An electrical cabinet in the base of a machine needs a floor that closes it against paint mist and dust from below. The frame gives four joists, each 40 mm wide and level on top, centred 140 and 720 mm to either side of the middle. Front and rear rails rise 40 mm above the joists, with 1,220 mm between their faces. At the sides, rails flush with the joists leave 1,780 mm.

A drive with its load, about 145 kg, stands on a plate of 320 × 300 mm over the two middle joists. Four uprights stand over the joists too. The frame's earth wire ends on an M4 stud pressed into this floor, with its head underneath. One per machine, sixty a year.

All the heavy things stand over joists, so the floor is squeezed between them and hardly bent. It only has to close the cabinet and carry itself and a dropped tool across 540 mm bays. Flat 2 mm DC01 does that, and it is thick enough to weld the drive's plate and the uprights to.

The sheet is 1,778 × 1,218 mm, which leaves 1 mm on every side. It drops between the front and rear rails without trimming, and the seam, under 3 mm even at the side rails' rounded edges, can be sealed before coating. The corners have a 3 mm radius.

The single 4 mm hole takes the earth stud. It lies 60 mm left of the middle and 400 mm forward, in the open bay between the two centre joists, so the stud's head has free space below. The stud is masked when the frame is coated, which keeps its contact bare.

The part in CadQuery (millimetres):

```python
"""Floor pan."""

import cadquery as cq

HALF, FRONT, REAR = 1000, -700, 600
BIG = 110
RAIL_D = 40
INNER = HALF - BIG
BEARER_L = REAR - FRONT - 2 * RAIL_D
PAN_T = 2
FLOOR_EARTH = (-60, -400)
STUD_HOLE = 4

result = (
    cq.Workplane("XY")
    .rect(2 * INNER - 2, BEARER_L - 2)
    .extrude(PAN_T)
    .edges("|Z")
    .fillet(3)
    .cut(cq.Workplane("XY").center(*FLOOR_EARTH).circle(STUD_HOLE / 2).extrude(PAN_T))
)
```
